The rear roller of a pool robot needs a soft, finned surface over its middle. The roller also carries drive power, but that runs through the tube inside, not through this piece.

- Tube: 50 mm outside, smooth, turning either way at 45 rpm.
- Foam rings start 94 mm each side of the centre plane; fill the space between them.
- The floor lies 40 mm below the tube's axis, and the surface should just brush it.
- It must pass over small steps and debris without lifting the machine.
- It must stay put on the tube without glue and be replaceable.
- Chlorinated or salted water.
- One per machine, 30,000 a year.

EPDM is flexible and stands pool water. The sleeve is pressed round a mandrel between four radial segments, which free the fins.

Its bore is 48.75 mm, so the 50 mm tube stretches it by 2.6%. That tension over 188 mm of length is what holds it; the grip when wet is to be tested. The wall is moulded 2.4 mm thick.

Sixteen fins are moulded to a radius of 40.5 mm and stand at about 41 mm on the tube, 1 mm past the floor. They taper from 2 mm at the root to 1.1 mm at the tip, which spreads the bend along the fin instead of gathering it at the root. Six slits, 1.1 mm wide, divide each fin into seven lengths of 15 to 30 mm. One length can fold over a pebble while its neighbours stay on the floor. The slits stop 2 mm above the wall, which stays whole.

A shallow seam line with four raised pads runs along one side.

CAD program (build123d, mm):

```python
"""Rear sleeve."""

import math
from functools import cache
from build123d import *

DRAFT = 0.7
REAR_TUBE = 50
REAR_TIP = 40.5
REAR_FINS = 16
REAR_SLITS, FOAM_X = (8, 36, 64), (94, 121)
SLEEVE_WALL = 1.8


def spot(axis, level, u, v):
    """A point at a level along an axis; u, v are the two other coordinates in the order x, y, z."""
    return Vector({"X": (level, u, v), "Y": (u, level, v), "Z": (u, v, level)}[axis])


def lean(length, draft=DRAFT):
    return abs(length) * math.tan(math.radians(draft))


def rect(u0, u1, v0, v1, r=0):
    return [(u0, v0, r), (u1, v0, r), (u1, v1, r), (u0, v1, r)]


def around(centre, half_u, half_v, r=0):
    return rect(centre[0] - half_u, centre[0] + half_u, centre[1] - half_v, centre[1] + half_v, r)


def outline(axis, level, points, inset=0.0):
    """A closed wire through (u, v) or (u, v, corner radius), set in by inset."""
    flat = [Vector(p[0], p[1]) for p in points]
    sense = math.copysign(1, sum(a.cross(b).Z for a, b in zip(flat, flat[1:] + flat[:1])))
    corners = []
    for k, p in enumerate(flat):
        come, go = (p - flat[k - 1]).normalized(), (flat[(k + 1) % len(flat)] - p).normalized()
        turn = math.atan2(come.cross(go).Z, come.dot(go)) * sense
        tip = p + Vector(-come.Y - go.Y, come.X + go.X) * (sense * inset / (1 + come.dot(go)))
        r = max(points[k][2] - inset * math.copysign(1, turn), 0.2) if any(points[k][2:]) else 0
        back = r * math.tan(abs(turn) / 2)
        run = [tip - come * back, tip + (go - come).normalized() * (r / math.cos(turn / 2) - r), tip + go * back] if r else [tip]
        corners.append([spot(axis, level, q.X, q.Y) for q in run])
    edges = []
    for run, following in zip(corners, corners[1:] + corners[:1]):
        edges += [Edge.make_three_point_arc(*run)] if len(run) == 3 else []
        edges.append(Edge.make_line(run[-1], following[0]))
    return Wire(edges)


def prism(axis, root, end, points, draft=DRAFT, inset=0.0):
    """An outline extruded from root to end, narrowing by the draft."""
    first = outline(axis, root, points, inset)
    if not draft:
        return Solid.extrude(Face(first), spot(axis, end - root, 0, 0))
    return Solid.make_loft([first, outline(axis, end, points, inset + lean(end - root, draft))], ruled=True)


def block(x0, x1, y0, y1, z0, z1):
    return prism("Z", z0, z1, rect(x0, x1, y0, y1), 0)


def turned(axis, centre, profile):
    """A profile of (radius, level) or (radius, level, corner radius) revolved about an axis."""
    points = [(level, centre[0] + r, *corner) if axis == "X" else (centre[0] + r, level, *corner) for r, level, *corner in profile]
    face = Face(outline("Y" if axis == "Z" else "Z", centre[1], points))
    return Solid.revolve(face, 360, Axis(spot(axis, 0, *centre), spot(axis, 1, 0, 0)))


def cut(*solids):
    add(list(solids), mode=Mode.SUBTRACT, clean=False)


def join(*solids):
    add(list(solids), clean=False)


def sleeve(d, tip, fins, x0, x1, slits, seam, tabs):
    base = d / 2 + SLEEVE_WALL
    with BuildPart() as brush:
        with BuildSketch(Plane.YZ.offset(x0)):
            Circle(base)
            with PolarLocations(0, fins, 270 + 180 / fins):
                Polygon((base - 1, -1), (tip, -0.55), (tip, 0.55), (base - 1, 1), align=None)
            Circle(0.975 * d / 2, mode=Mode.SUBTRACT)
        extrude(amount=x1 - x0)
        if slits:
            cut(*(turned("X", (0, 0), [(base + 2, x - 0.55), (tip + 1, x - 0.55), (tip + 1, x + 0.55), (base + 2, x + 0.55)]) for x in slits))
        cut(block(x0, x1, base - 0.6, base + 1, -0.6, 0.6).rotate(Axis.X, seam))
        join(*(prism("Y", base - 1, base + 1, around((x0 + (x1 - x0) * (k + 0.5) / tabs, 0), 7, 2.3, 1), 5).rotate(Axis.X, seam) for k in range(tabs)))
    return brush.part


@cache
def make_rear_sleeve():
    return sleeve(REAR_TUBE, REAR_TIP, REAR_FINS, -FOAM_X[0], FOAM_X[0], [side * x for x in REAR_SLITS for side in (1, -1)], 0, 4)


result = make_rear_sleeve()
```
